A shallow housing on a robot's right wall frames a door that opens to the control box's plugs; positions are along the wall from mid-length, forward negative, and above ground, in mm. The door is 2 mm sheet, flush with the housing's face, with corners at (−196, 692), (−380, 576), (−380, 507), (−277, 420), (268, 420), (296, 439) and (296, 692); its pull reaches 20 mm inward, and its hinges are welded below it. Four M6 screws come through the wall at (−130, 714), (420, 700), (400, 530) and (−342, 456), into tapped posts, 14 mm across and 48 long, which are parts of their own and are welded behind the housing's face. The wall's lower edge rises to 442 at −382 and from 455 at 400 to 535 at 505, and a hole at (−382, 681) stays open. Outdoors, in hose water; 30 a year.

Hose water and knocks are the only loads, so 2 mm mild steel will do, laser-cut and folded, then painted. The face and its seven flanges are one blank; the corner seams are open.

The housing stands 50 mm off the wall, which leaves the 20 mm pull ample room. It is 895 mm long and 335 mm high. Its lower corners slope, because a square corner would hang over the wall's rising edge at both ends. The upper front corner slopes too, and passes below the hole that must stay open.

The door's opening is its outline plus 1.5 mm all round. Below it about 21 mm of face remain for the hinges. The face has no screw holes: the fixings are out of sight behind it.

The model, in FreeCAD:

```python
"""Right box."""

import math
import FreeCAD as App
import Part
from FreeCAD import Vector

SIDE_X = 360
BOX_X, BOX_T = 410, 2
BOX_OUTLINE = [(-181, 732), (-413, 585), (-413, 494), (-296, 397), (275, 397), (482, 536), (482, 732)]
DOOR_OUTLINE, DOOR_GAP = [(-196, 692), (-380, 576), (-380, 507), (-277, 420), (268, 420), (296, 439), (296, 692)], 1.5


def polygon_face(points):
    return Part.Face(Part.makePolygon(points + points[:1]))


def grow_outline(points, amount):
    """The outline, in a plane of constant x, with every side moved outwards by amount."""
    normals = [(b - a).normalize().cross(Vector(1, 0, 0)) for a, b in zip(points, points[1:] + points[:1])]
    return [p + (m + n) * (amount / (1 + m.dot(n))) for p, m, n in zip(points, normals[-1:] + normals, normals)]


def fold_box(top, base, t, r):
    """A panel with a flange bent down from each side; top and base are matching corners."""
    count = len(top)
    down = (base[0] - top[0]).normalize()
    panel = grow_outline(top, -(r + t))
    # open corner seams between the flanges
    seams = []
    for k in range(count):
        turn = (top[k] - top[k - 1]).getAngle(top[(k + 1) % count] - top[k])
        seams.append(t * math.tan(turn / 2) + 0.2)

    solids = []
    for k in range(count):
        along = (top[k] - top[k - 1]).normalize()
        out = along.cross(down)

        a, b = panel[k - 1], panel[k]
        bend = polygon_face([a, b, b + down * t, a + down * t])
        solids.append(bend.revolve(a + down * (r + t), along * -1, 90))

        start, end = along * seams[k - 1], along * -seams[k]
        flange = polygon_face([
            top[k - 1] + start + down * (r + t),
            top[k] + end + down * (r + t),
            base[k] + end,
            base[k - 1] + start,
        ])
        solids.append(flange.extrude(out * -t))
    return polygon_face(panel).extrude(down * t).fuse(solids).removeSplitter()


def beside(x, points):
    return [Vector(x, y, z) for y, z in points]


def door_opening():
    outline = grow_outline(beside(-BOX_X, DOOR_OUTLINE), DOOR_GAP)
    opening = polygon_face(outline).extrude(Vector(BOX_T, 0, 0))
    corners = [e for e in opening.Edges if e.BoundBox.XLength > BOX_T / 2]
    return opening.makeFillet(6 + DOOR_GAP, corners)


box = fold_box(beside(-BOX_X, BOX_OUTLINE), beside(-SIDE_X, BOX_OUTLINE), t=BOX_T, r=BOX_T)

result = box.cut(door_opening())
Part.show(result)
```
